This gear opens and closes a small gripper. It sits under the left finger, turns with it on an M3 screw, and moves through 26 degrees.

The driving pinion has 11 teeth to the full circle, module 1.5, 20 degree pressure angle, and its axis is 21 mm away, midway between the two fingers and 18.6 from the line through their pivots, towards the tips. Its teeth lie between 1.2 and 5.2 mm below the finger's underside, because the fingers sweep over them. The finger is 3 thick and has a square socket right through, 7.1 across, centred on its pivot. With the gripper shut, two of the socket's sides run parallel to the line through the pivots, and a gap between the pinion's teeth points at this gear's axis. The other finger's pivot is 19.5 mm away, with a nut 6.4 across hanging about 4 below that finger.

The servo behind the pinion can stall at 0.15 N m when pupils squeeze something hard. 500 grippers a year.

A centre distance of 21 with module 1.5 needs 28 teeth in all, so this gear has 17 to the full circle and turns the finger with 17/11 of the servo's torque. Only eleven teeth are made. Their tips reach radius 14.1 and clear the other finger's nut by about 2 mm.

At stall the tooth force is 0.15 / 0.00825 = 18 N. With teeth 4 wide, the root sees about 18 / (4 × 1.5 × 0.3) = 10 MPa, which PLA carries.

A round neck lifts the finger 1.2 above the teeth, so both fingers can pass over the pinion. On top a 7 mm square key, 3 high, fills the finger's socket with 0.1 play and passes the torque; the pivot screw is the axle of both, takes their side load and keeps them together.

It prints flat with the key up, in 0.1 mm layers, so each tooth is outlined in one plane and no support is needed.

The part in CadQuery (millimetres):

```python
"""Sector, drawn about its pivot with the gripper shut. z = 0 is the underside of the teeth, 5.2 below the finger's underside; the fingertips lie towards -x and the other finger towards +y."""

import math
import cadquery as cq

M3_HOLE = 3.4
LEAD_IN = 0.4
GEAR_MODULE, PINION_TEETH, SECTOR_TEETH, FINGER_TEETH, BACKLASH = 1.5, 11, 17, 13, 0.15
FINGER_Y = GEAR_MODULE * FINGER_TEETH / 2
GEAR_SPAN = GEAR_MODULE * (PINION_TEETH + SECTOR_TEETH) / 2
MESH_ANGLE = math.degrees(math.asin(FINGER_Y / GEAR_SPAN))
FINGER_T = 3
GEAR_T, SECTOR_NECK = 4, 1.2  # the fingers pass over the gears' teeth by the neck's height
KEY_SIZE = 7


def polar(r, angle, about=(0, 0)):
    return about[0] + r * math.cos(math.radians(angle)), about[1] + r * math.sin(math.radians(angle))


def gear(teeth, kept, first):
    """Involute teeth at 20 degrees: those numbered in kept, with tooth 0 at the angle first."""
    pitch = GEAR_MODULE * teeth / 2
    base, tip, root = pitch * math.cos(math.radians(20)), pitch + 0.9 * GEAR_MODULE, pitch - 1.25 * GEAR_MODULE
    involute = lambda r: math.tan(math.acos(base / r)) - math.acos(base / r)
    half = lambda r: math.degrees((math.pi * GEAR_MODULE / 2 - BACKLASH) / (2 * pitch) + involute(pitch) - involute(r))
    tooth = (
        cq.Workplane("XY")
        .moveTo(*polar(root - 0.5, -half(base)))
        .lineTo(*polar(base, -half(base)))
        .threePointArc(polar(pitch, -half(pitch)), polar(tip, -half(tip)))
        .lineTo(*polar(tip, half(tip)))
        .threePointArc(polar(pitch, half(pitch)), polar(base, half(base)))
        .lineTo(*polar(root - 0.5, half(base)))
        .close()
        .extrude(GEAR_T)
    )
    wheel = cq.Workplane("XY").circle(root).extrude(GEAR_T)
    for k in kept:
        wheel = wheel.union(tooth.rotate((0, 0, 0), (0, 0, 1), first + k * 360 / teeth))
    return wheel


cutaway = (
    cq.Workplane("XY")
    .polyline([polar(8, 240), polar(8, -15), polar(20, -15), polar(20, -70), polar(20, 240)])
    .close()
    .extrude(GEAR_T)
)
key = (
    cq.Workplane("XY", origin=(0, 0, GEAR_T + SECTOR_NECK))
    .rect(KEY_SIZE, KEY_SIZE)
    .extrude(FINGER_T)
    .faces(">Z")
    .edges()
    .chamfer(LEAD_IN)
)

sector = (
    gear(SECTOR_TEETH, range(-7, 4), 180 - MESH_ANGLE)
    .cut(cutaway)
    .union(cq.Workplane("XY").circle(8).extrude(GEAR_T))
    .union(cq.Workplane("XY").circle(7.8).extrude(GEAR_T + SECTOR_NECK))
    .union(key)
    .cut(cq.Workplane("XY").circle(M3_HOLE / 2 - 0.1).extrude(10, both=True))
)

result = sector
```
